2,000 a year are needed of the outer disc of a track sprocket. It carries torque from a metal centre to twelve toothed pieces round the rim. Datum: the axle.

- Centre: a 10 mm nose passes through. Four M2 screws on a 15.9 mm circle hold the disc; the first is 30 degrees from the middle of a toothed piece.
- Toothed pieces: one every 30 degrees. Each has a lip 19.7 mm wide, between 41.05 and 44.5 mm from the axle, that locks into the disc's edge over 3.2 mm of thickness. An M2 screw holds each, 34.3 mm out. Each must be able to leave outward.
- The track's inner side is a twelve-sided space, 46.4 mm from the axle to its flats.
- Behind the sprocket, three motor screws at 19.9 and 22.5 mm from the axle must be reached with a 2 mm hexagon key while it is fitted.
- Torque: 1.6 N m at stall. Indoor use, with knocks from furniture.

Toughness against knocks and a flat shape point to 3.2 mm polycarbonate sheet. A router with a 1 mm cutter cuts holes, openings and outline in one set-up, so they are true to each other. A laser would char the edges of polycarbonate this thick, and leave them stressed.

The outline has twelve sides, 44.5 mm from the axle, which stay inside the track. Each side has a notch 20 mm wide and 3.6 mm deep, open outward. Its edges take the tooth's push, and with its screw out the toothed piece slides away.

The most loaded spot is the horn between two notches, 1.82 mm wide at its root. If one tooth takes the whole torque, the notch's edge gets 1,600 / 42.8 = 37 N, 2.0 mm out from the root: 37 x 2.0 / (3.2 x 1.82² / 6) = 42 MPa, against some 60 MPa at yield. From a sharp inner corner there, a knock can crack polycarbonate. So each inner corner of the notches has a round relief of 0.5 mm radius, centred on the line of the notch's floor, 0.5 mm in from its side; the 1 mm cutter leaves it at the end of its run down the side. A plain fillet would catch the lip, which lies only 0.15 mm off the floor. The relief keeps clear of it, and costs the root 0.03 mm.

Twelve kite-shaped openings lie between the rim screws. They are at least 3.7 mm wide where the motor screws lie, enough for the key. At their widest, 8 mm, they leave 6.2 mm of plate between them.

The four centre screws carry 1,600 / (4 x 7.95) = 50 N each, or 8 MPa on 2 x 3.2 mm of plastic. The centre hole is 10.2 mm, to locate on the nose.

The model, in build123d:

```python
"""Outer plate."""

from build123d import *

TEETH = 12
TOOTH_ANGLE = 360 / TEETH
PANEL_T = 3.2  # 1/8 inch polycarbonate
PLATE_APOTHEM = 44.5
NOTCH_L, NOTCH_DEPTH = 20.0, 3.6
RELIEF_R = 0.5  # in the notches' inner corners, sunk into the floor to clear the toothed piece's lip
RIM_SCREW_R = 34.3
M2_CLEAR = 2.4
PETAL = [(16.0, 0.7), (27.0, 4.0), (33.5, 1.6)]  # radius and half width at its tip, shoulder and end
PETAL_CORNER = 0.6
HUB_SCREW_CIRCLE = 15.9  # 5/8 inch hub pattern
HUB_SCREW_ANGLE = 15  # of the first centre screw, on the metal centre
HUB_CLOCK = 15  # of the metal centre, from the middle of a toothed piece
ADAPTER_NOSE_D = 10.0
SPIGOT_PLAY = 0.2


def plate_plan():
    """Twelve sides, each notched for a segment, with a screw hole under each and a petal between."""
    with BuildSketch() as petal:
        Polygon(*[(r, -w) for r, w in PETAL], *PETAL[::-1], align=None)
        fillet(petal.vertices(), PETAL_CORNER)
    with BuildSketch() as plan:
        RegularPolygon(PLATE_APOTHEM, TEETH, major_radius=False, rotation=TOOTH_ANGLE / 2)
        with PolarLocations(PLATE_APOTHEM, TEETH):
            Rectangle(2 * NOTCH_DEPTH, NOTCH_L, mode=Mode.SUBTRACT)
            with GridLocations(0, NOTCH_L - 2 * RELIEF_R, 1, 2):
                SlotCenterToCenter(2 * NOTCH_DEPTH, 2 * RELIEF_R, mode=Mode.SUBTRACT)  # the cutter's run down each side
        with PolarLocations(RIM_SCREW_R, TEETH):
            Circle(M2_CLEAR / 2, mode=Mode.SUBTRACT)
        with PolarLocations(0, TEETH, start_angle=TOOTH_ANGLE / 2):
            add(petal.sketch, mode=Mode.SUBTRACT)
    return plan.sketch


with BuildPart() as plate:
    with BuildSketch():
        add(plate_plan())
        Circle((ADAPTER_NOSE_D + SPIGOT_PLAY) / 2, mode=Mode.SUBTRACT)
        with PolarLocations(HUB_SCREW_CIRCLE / 2, 4, start_angle=HUB_CLOCK + HUB_SCREW_ANGLE):
            Circle(M2_CLEAR / 2, mode=Mode.SUBTRACT)
    extrude(amount=PANEL_T)

result = plate.part
```
